- Holds a microscope's condenser on the optical axis under the stage and lets it be lowered 8 mm.
- Datum: optical axis, and the underside of the stage's plate, which stops the holder at the top.
- Condenser barrel: 36.95 mm in diameter, put in from below up to a 50 mm shoulder at 7 mm depth. It must be removable.
- Guide: an upright 60 degree dovetail on the focus carriage, whose face is 50 mm behind the axis. It is 17 mm wide there and 5.5 mm deep, widening forward.
- A rack, 6 mm wide and 3.5 mm deep, stands on the dovetail. Its upper screw, 24 mm down, has a head 5 mm across and 2 mm high.
- Pinion axle: crosswise, 38 mm behind the axis and 31 mm down. Journals are 8.45 mm on the near side and 4.95 mm on the far side; the pinion is 8 mm across. Thrust faces are 29.6 mm apart.
- At its lowest, the base is 62 mm below the holder's top.
- A hard twist of the knob puts 129 N on the rack.
- Ethanol, oil, 5 to 40 °C. 4,000 a year.

The condenser hangs 50 mm in front of its guide, so the holder needs a long bearing behind a short ring. Both are cast in one piece in A380, and the ring's bore and the dovetail are then milled parallel, with the axle bores square to them.

- **Guide 59 mm long.** That is longer than the overhang, which limits tilt, and it still clears the base by 3 mm.
- **Ring.** 52 mm outside, 37 mm bore, 7 mm high. Its 7.5 mm wall gives thread for one M3 set screw at the front, which clamps the barrel and releases it.
- **Two cheeks with a channel about 15 mm wide between them.** The rack runs in the channel, and each cheek is bored for one end of the axle, so the 129 N is carried on both sides of the pinion.
- **Unequal bores.** The near one is 8.5 mm, so the 8 mm pinion passes through it at assembly. The far one is 5 mm.
- **Lower stop.** A rib in the channel takes an M4 screw that meets a rack screw's head after 8 mm.

The part in FreeCAD (millimetres):

```python
"""Condenser holder. The optical axis is the z axis, and the underside of the stage's plate is at z = 122. The rear is +x, the near side -y."""

from math import radians, tan

import FreeCAD as App
import Part
from FreeCAD import Vector

UP = Vector(0, 0, 1)
REAR = Vector(1, 0, 0)
PLAY = 0.05  # running fits
DOVETAIL = tan(radians(30))  # 60 degree guides


def slope(angle):
    return tan(radians(angle))


def rounded(x, y, z, r):
    """A rectangle with rounded corners, at height z."""
    (x0, x1), (y0, y1) = x, y
    return Part.Wire([
        Part.makeLine(Vector(x0 + r, y0, z), Vector(x1 - r, y0, z)),
        Part.makeCircle(r, Vector(x1 - r, y0 + r, z), UP, 270, 360),
        Part.makeLine(Vector(x1, y0 + r, z), Vector(x1, y1 - r, z)),
        Part.makeCircle(r, Vector(x1 - r, y1 - r, z), UP, 0, 90),
        Part.makeLine(Vector(x1 - r, y1, z), Vector(x0 + r, y1, z)),
        Part.makeCircle(r, Vector(x0 + r, y1 - r, z), UP, 90, 180),
        Part.makeLine(Vector(x0, y1 - r, z), Vector(x0, y0 + r, z)),
        Part.makeCircle(r, Vector(x0 + r, y0 + r, z), UP, 180, 270),
    ])


def block(x, y, z, draft, r):
    """A block with rounded corners from z[0] to z[1], narrowing by the draft."""
    inset = abs(z[1] - z[0]) * slope(draft)
    start = rounded(x, y, z[0], r)
    end = rounded((x[0] + inset, x[1] - inset), (y[0] + inset, y[1] - inset), z[1], r - inset)
    return Part.makeLoft([start, end], True, True)


def prism(points, direction):
    return Part.Face(Part.makePolygon(points + points[:1])).extrude(direction)


RACK_M = 0.5
CONDENSER_TEETH = 14
CONDENSER_R = RACK_M * CONDENSER_TEETH / 2
RACK_DEPTH, RACK_HOLE_Z = 3.5, 7
CONDENSER_X, CONDENSER_Z = 38, 91  # the condenser's pinion
CARRIAGE_X = 50
SLIDE_X, SLIDE_W = CONDENSER_X + CONDENSER_R - RACK_M + RACK_DEPTH, 8.5  # the condenser's dovetail
RING_D, RING_BORE, RING_Z = 52, 37, (115, 122)
CHEEK_X, CHEEK_W, CHEEK_Z, CONDENSER_DROP = (31, CARRIAGE_X - PLAY), 15.5, (63, 84), 8
CHEEK_SEAT, CHEEK_SPOT = 14.8, 12.7
AXLE_D = 5
AXLE_JOURNAL = 8.5
CONDENSER_STOP = Vector(CHEEK_X[0], 0, CONDENSER_Z + RACK_HOLE_Z + 2.5 + CONDENSER_DROP + 2)
RING_SCREW = Vector(-RING_D / 2, 0, sum(RING_Z) / 2)


def condenser_channel():
    channel = block((CHEEK_X[0] + 1.8, 60), (-8.1, 8.1), (CHEEK_Z[0] - 1, RING_Z[1] + 1), 0.8, 1.5)
    rib = block((CHEEK_X[0], CHEEK_X[0] + 6.5), (-4, 4), (RING_Z[1] + 1, CONDENSER_STOP.z - 4.5), 1, 1.5)  # a rib for the stop screw
    return channel.cut(rib)


def cast_condenser_holder():
    rear = CHEEK_X[1] + 0.9
    height = RING_Z[1] - RING_Z[0]
    ring = Part.makeCone(RING_D / 2, RING_D / 2 - height * slope(1.5), height, Vector(0, 0, RING_Z[0]))
    bridge = block((18, rear), (-CHEEK_W, CHEEK_W), RING_Z, 1.5, 1)
    cheeks = block((CHEEK_X[0] - 0.5, rear), (-CHEEK_W, CHEEK_W), (RING_Z[0], CHEEK_Z[0]), 0.7, 1)
    holder = ring.fuse(bridge).fuse(cheeks).removeSplitter()
    relief = prism([
        Vector(20, -20, CHEEK_Z[1] + 8),
        Vector(CHEEK_X[0], -20, CHEEK_Z[1] + 2),
        Vector(CONDENSER_X, -20, CHEEK_Z[1] - 3),
        Vector(CONDENSER_X + 0.5, -20, CHEEK_Z[0]),
        Vector(20, -20, CHEEK_Z[0]),
    ], Vector(0, 40, 0))
    return holder.cut(relief).cut(condenser_channel())


holder = cast_condenser_holder()
holder = holder.cut(Part.makeBox(10, 60, 100, Vector(CHEEK_X[1], -30, 40)))

# the dovetail guide, open at both ends
mouth = SLIDE_W + PLAY * 1.6
depth = CHEEK_X[1] - SLIDE_X + 0.3
w = mouth + depth * DOVETAIL
guide = prism([
    Vector(CHEEK_X[1] - depth, -w, 40),
    Vector(CHEEK_X[1], -mouth, 40),
    Vector(CHEEK_X[1], mouth, 40),
    Vector(CHEEK_X[1] - depth, w, 40),
], Vector(0, 0, 100))
holder = holder.cut(guide)

holder = holder.cut(Part.makeCylinder(RING_BORE / 2, RING_Z[1] - RING_Z[0], Vector(0, 0, RING_Z[0])))

for side, d in ((-1, AXLE_JOURNAL), (1, AXLE_D)):
    along = Vector(0, side, 0)
    axle = Part.makeCylinder(d / 2, CHEEK_SEAT, Vector(CONDENSER_X, 0, CONDENSER_Z), along)
    spot = Part.makeCylinder(CHEEK_SPOT / 2, 20 - CHEEK_SEAT, Vector(CONDENSER_X, side * CHEEK_SEAT, CONDENSER_Z), along)
    holder = holder.cut(axle).cut(spot)

# threaded holes, M4 and M3, right through the rib and the ring
for at, size, length in ((CONDENSER_STOP, 4, 8), (RING_SCREW, 3, 9)):
    holder = holder.cut(Part.makeCylinder(size / 2, length + 0.5, at - REAR * 0.5, REAR))

result = holder.removeSplitter()
Part.show(result)
```
